Design a small socket that receives an upright wire leg, so that a display figure's frame can be plugged together by hand. The legs are 6 mm steel wire with 0.06 mm of powder coat.

Each figure has four sockets, 32,000 a year. Two stand on a flat steel plate. The other two go through the top of a 16 mm square tube with 1 mm walls and stand on its floor, as does the leg inside them. That upper pair must be locked against lifting by a 2 mm R-clip made for pins of 8 to 10 mm. The leg's cross hole is 2.5 mm, 23 mm above its foot.

When somebody twists the figure, each upper leg takes 40 N sideways at its top, 145 mm above its foot. The sockets are coated as well. One part should serve all four places.

A sawn piece of 9 x 1.2 mm steel tube is enough. Nine millimetres is the middle of the clip's range, and the 6.6 mm bore still leaves about 0.36 mm of play once socket and leg are coated, so the leg drops in by hand.

The length is 30 mm. In the square tube 15 mm of that stands above the top face. The 2.5 mm cross hole, 23 mm from the foot to match the leg, then lies 8 mm above the tube, where the clip can be pushed in.

The leg bears on the socket's mouth and foot, so it presses the mouth with 40 x 145 / 30, or 193 N. That bends the tube with 2.9 N m at the top face. On a section modulus of 51 mm³ that is 57 MPa, so plain S235 will do. The lower pair has the cross hole too and doesn't use it; one part is simpler to stock than two.

The part in FreeCAD (millimetres):

```python
"""Wire socket. A piece of tube, with the cross hole for an R-clip."""

import FreeCAD as App
import Part
from FreeCAD import Vector

WIRE_SOCKET_D, WIRE_SOCKET_WALL, WIRE_SOCKET_L = 9, 1.2, 30  # the bore leaves room for the powder on socket and wire
LOCK_HOLE = 2.5
LOCK_AT = 23


def make_tube(d, length, wall=None):
    tube = Part.makeCylinder(d / 2, length)
    if wall:
        tube = tube.cut(Part.makeCylinder(d / 2 - wall, length + 2, Vector(0, 0, -1)))
    return tube


d = WIRE_SOCKET_D
length = WIRE_SOCKET_L
wall = WIRE_SOCKET_WALL

tube = make_tube(d, length, wall)
lock_hole = Part.makeCylinder(LOCK_HOLE / 2, 2 * d, Vector(-d, 0, LOCK_AT), Vector(1, 0, 0))

result = tube.cut(lock_hole)
Part.show(result)
```
